- Holds a rubber splash flap along the lip of a drip tray, under a facade washing brush.
- Flap: EPDM, 1.5 mm thick, 1,344 mm long, about 0.4 kg. It should be squeezed to about 1.2 mm.
- Lip: 1 mm aluminium, 28 mm deep from its fold, 1,332 mm long. The first 6 mm beside the fold must stay clear.
- Rivets: seven of 4 mm, 17 mm from the fold, at 215 mm pitch from the middle outward. Their heads are 8.4 mm across and bear on this piece; they grip 2 to 4 mm in all.
- The flap swings and drips all day in spray and detergent.
- 50 a year.

Rivet heads alone would pull through rubber and let it sag between them, so the rubber has to be backed along the whole edge. A flat strip does that, but it doesn't squeeze the rubber evenly. Taking 1.5 mm down to 1.2 mm needs at least 0.6 MPa, or 13 N on each millimetre of strip, and more where so thin a sheet can't spread sideways, and 0.8 mm of aluminium bends away from that within about 20 mm of a rivet. So the flap is squeezed to 1.2 mm only at the rivets, and keeps nearly its full 1.5 mm between them. Its weight there, 0.6 N from rivet to rivet, bows the strip by only about 0.2 mm, so the strip still keeps it from sagging. But the squeeze asked for is missed along most of the edge. To reach it, strip, flap and lip all need rivets about every 15 mm, some 87 in place of seven, and a trial length must first show that the rubber comes down to about 1.2 mm between them.

It fills the depth the lip offers: 22 mm wide, from 6 mm to 28 mm off the fold, which puts the rivets on its middle line. It is as long as the flap, 1,344 mm, and the end rivets sit 27 mm from its ends.

At 0.8 mm thick, with 1.2 mm of squeezed rubber and the 1 mm lip, the stack is 3.0 mm, in the middle of the rivets' grip. I cut it by laser from 5052-H32 with 4.2 mm holes and 2 mm corner radii, and powder coat it.

The model, in build123d:

```python
"""Clamp strip."""

from build123d import *

RIVET_HOLE = 4.2
TRAY_L = 1344
FLAP_FROM = 6
FLAP_RIVET = 17
FLAP_RIVET_Y = range(-645, 646, 215)
STRIP_W = 22
STRIP_T = 0.8


def pierce(d, spots):
    """Round holes in the sketch in hand."""
    with Locations(*spots):
        Circle(d / 2, mode=Mode.SUBTRACT)


width = STRIP_W
t = STRIP_T

with BuildPart() as strip:
    with BuildSketch():
        with Locations((FLAP_FROM + width / 2, 0)):
            RectangleRounded(width, TRAY_L, 2)
        pierce(RIVET_HOLE, [(FLAP_RIVET, y) for y in FLAP_RIVET_Y])
    extrude(amount=t)

result = strip.part
```
